Under a small robot, two wheel brackets and a front castor form one rocker that follows the floor. This part joins them.

Datum: the floor under the robot's middle; x forward, z up.
- Bracket faces at x = 98, y = ±90 to ±140. At z = 37.5 they have M5 threads at y = ±106 and ±118, and 4 mm dowels at ±97 and ±127. The brackets carry the rocker's pivot pins (x = 68), which must stay in line.
- Castor: 48 mm high, swivel at x = 156, four M4 holes on a 30 mm square. Its wheel sweeps a 32 mm radius.
- Sensor bar, 160 x 18 x 23 mm, across the middle at z = 20 to 43, ahead of the brackets. M4 screws at y = ±70, z = 37.5. Its lead leaves backward at y = 0 with a 12.4 x 5.8 mm plug on.
- A rubber stop over the swivel ends at z = 56; allow at least 2.5° of upward swing.
- A buzzer above x = 131, y = -27 needs a 12 mm opening.
- Shocks of 300 N at the castor's wheel, up to 12 mm ahead of the swivel.
- 2,000 a year.

One bend does the job: an upright web across both brackets and a flange forward over the castor, cut by laser from 3 mm S355.

The web is 280 mm wide and stands directly on the bracket faces, so the sensor bar fits in front of it and still clears the castor's sweep. The flange lies at z = 48 to 51. That leaves 5 mm to the rubber stop, about 3° of swing.

From the web the flange narrows toward the castor. Through the buzzer's 14 mm hole, 300 N × 37 mm over 95 × 3² / 6 is about 78 MPa. The bend is loaded harder, since the brackets hold only 2 × 50 mm of the web: 300 N × 70 mm over 100 × 3² / 6 averages 140 MPa, against a yield of 355.

For each bracket the web has one round dowel hole and one slot, 6 x 4.02 mm, that points to it. The slot forgives the dowels' spacing but holds their height, which keeps the pivot pins in line. A 15 mm hole passes the sensor's plug. The web's holes lie close to the bend, so they are milled after bending, in one set-up.

The model, in FreeCAD:

```python
"""Castor arm. An angle: the web joins the two motor brackets, and the flange reaches forward to the castor. The origin is under the robot's middle, on the floor."""

import math
import FreeCAD as App
import Part
from FreeCAD import Vector

UP = Vector(0, 0, 1)
FORWARD = Vector(1, 0, 0)


def four(x, y, about=(0, 0)):
    """The corners of a hole pattern."""
    return [(about[0] + i * x, about[1] + j * y) for i in (-1, 1) for j in (-1, 1)]


def polar(radius, angle, about=(0, 0)):
    return about[0] + radius * math.cos(math.radians(angle)), about[1] + radius * math.sin(math.radians(angle))


CLEAR = {3: 3.4, 4: 4.5, 5: 5.5, 6: 6.6}
DOWEL_D = 4
CLOSE_SLOT = (6, 4.02)
WHEEL_D = 75
AXLE_Z = WHEEL_D / 2
DECK_Z = 68
FRONT_X = 156
CASTOR_H = 48
CASTOR_HOLE_PITCH = 30
CASTOR_HOLES = four(CASTOR_HOLE_PITCH / 2, CASTOR_HOLE_PITCH / 2)
SHEET_T, BEND_R = 3, 3  # the sheet's thickness and the bend's inner radius
BRACKET_Y = 132
BRACKET_T = 8
WEB_X = 98
BRACKET_SCREWS, BRACKET_DOWELS = (106, 118), (97, 127)  # y, level with the axle
WEB_Y, WEB_Z = BRACKET_Y + BRACKET_T, 22
SWING_PLAN = [(WEB_Y, 114, 4), (56, 124, 40), (24, FRONT_X + 24, 5)]  # half of the arm's flange, as (y, x, radius)
GUIDE_SCREWS = (-70, 70)
GUIDE_HOLE, GUIDE_HOLE_Z = 15, 36  # the sensor's lead passes the web with its XH4 plug on
MAIN = dict(at=[(111, 0, 0)])
BUZZER_AT, BUZZER_HOLE = (20, -27), 14  # under the main board: it sounds down through deck and castor arm, and out of the castor's opening


def on_deck(board, points):
    """Points of each copy of a board, on the deck."""
    return [polar(math.hypot(u, v), turn + math.degrees(math.atan2(v, u)), (x, y)) for x, y, turn in board["at"] for u, v in points]


SOUND_HOLES = on_deck(MAIN, [BUZZER_AT])


def outline(corners):
    """A closed outline through corners (u, v) or (u, v, radius)."""
    points = [Vector(c[0], c[1], 0) for c in corners]
    count = len(points)
    path = []
    for i, corner in enumerate(corners):
        p = points[i]
        if len(corner) == 2:
            path.append([p])
            continue
        radius = corner[2]
        before = (points[i - 1] - p).normalize()
        after = (points[(i + 1) % count] - p).normalize()
        half = before.getAngle(after) / 2
        reach = radius / math.tan(half)
        middle = (before + after).normalize() * (radius / math.sin(half) - radius)
        path.append([p + before * reach, p + middle, p + after * reach])
    edges = []
    for i, part in enumerate(path):
        if len(part) == 3:
            edges.append(Part.Arc(*part).toShape())
        edges.append(Part.LineSegment(part[-1], path[(i + 1) % count][0]).toShape())
    return Part.Face(Part.Wire(edges))


def both_sides(corners):
    """An outline's right half and its mirror image."""
    return corners + [(-c[0], *c[1:]) for c in reversed(corners)]


def holes(points, d, axis):
    return [Part.makeCylinder(d / 2, SHEET_T, p, axis) for p in points]


def dowel_slots(points, size):
    """Slots through the web, long in y."""
    length, width = size
    a, b = (length - width) / 2, width / 2
    slots = []
    for p in points:
        wire = Part.Wire([
            Part.LineSegment(p + Vector(0, -a, -b), p + Vector(0, a, -b)).toShape(),
            Part.Arc(p + Vector(0, a, -b), p + Vector(0, a + b, 0), p + Vector(0, a, b)).toShape(),
            Part.LineSegment(p + Vector(0, a, b), p + Vector(0, -a, b)).toShape(),
            Part.Arc(p + Vector(0, -a, b), p + Vector(0, -a - b, 0), p + Vector(0, -a, -b)).toShape(),
        ])
        slots.append(Part.Face(wire).extrude(FORWARD * SHEET_T))
    return slots


def on_web(places):
    """Holes on both halves of the castor arm's web, as (y, z)."""
    return [(side * y, AXLE_Z) for side in (-1, 1) for y in places]


WEB_HOLES = {CLEAR[5]: on_web(BRACKET_SCREWS), DOWEL_D: on_web(BRACKET_DOWELS[1:]), GUIDE_HOLE: [(0, GUIDE_HOLE_Z)]}
WEB_SLOTS = on_web(BRACKET_DOWELS[:1])
WEB_TAPPED = [(y, AXLE_Z) for y in GUIDE_SCREWS]
SWING_HOLES = {CLEAR[4]: [(FRONT_X + x, y) for x, y in CASTOR_HOLES], BUZZER_HOLE: SOUND_HOLES}


def castor_arm_plan(back):
    """The arm from above, from x = back forward."""
    return outline([(x, y, *radius) for y, x, *radius in both_sides([(WEB_Y, back), *SWING_PLAN])])


t, r, nose = SHEET_T, BEND_R, SWING_PLAN[-1][1]
side = [(WEB_X, WEB_Z), (WEB_X + t, WEB_Z), (WEB_X + t, CASTOR_H, r), (nose, CASTOR_H), (nose, CASTOR_H + t), (WEB_X, CASTOR_H + t, r + t)]
profile = outline(side).rotated(Vector(0, 0, 0), Vector(1, 0, 0), 90).translated(Vector(0, -WEB_Y, 0))
arm = profile.extrude(Vector(0, 2 * WEB_Y, 0))
arm = arm.common(castor_arm_plan(WEB_X).extrude(UP * DECK_Z)).removeSplitter()

cutters = []
for d, points in SWING_HOLES.items():
    cutters += holes([Vector(x, y, CASTOR_H) for x, y in points], d, UP)
for d, points in [*WEB_HOLES.items(), (4, WEB_TAPPED)]:
    cutters += holes([Vector(WEB_X, y, z) for y, z in points], d, FORWARD)
cutters += dowel_slots([Vector(WEB_X, y, z) for y, z in WEB_SLOTS], CLOSE_SLOT)
arm = arm.cut(cutters)

result = arm.removeSplitter()
Part.show(result)
```
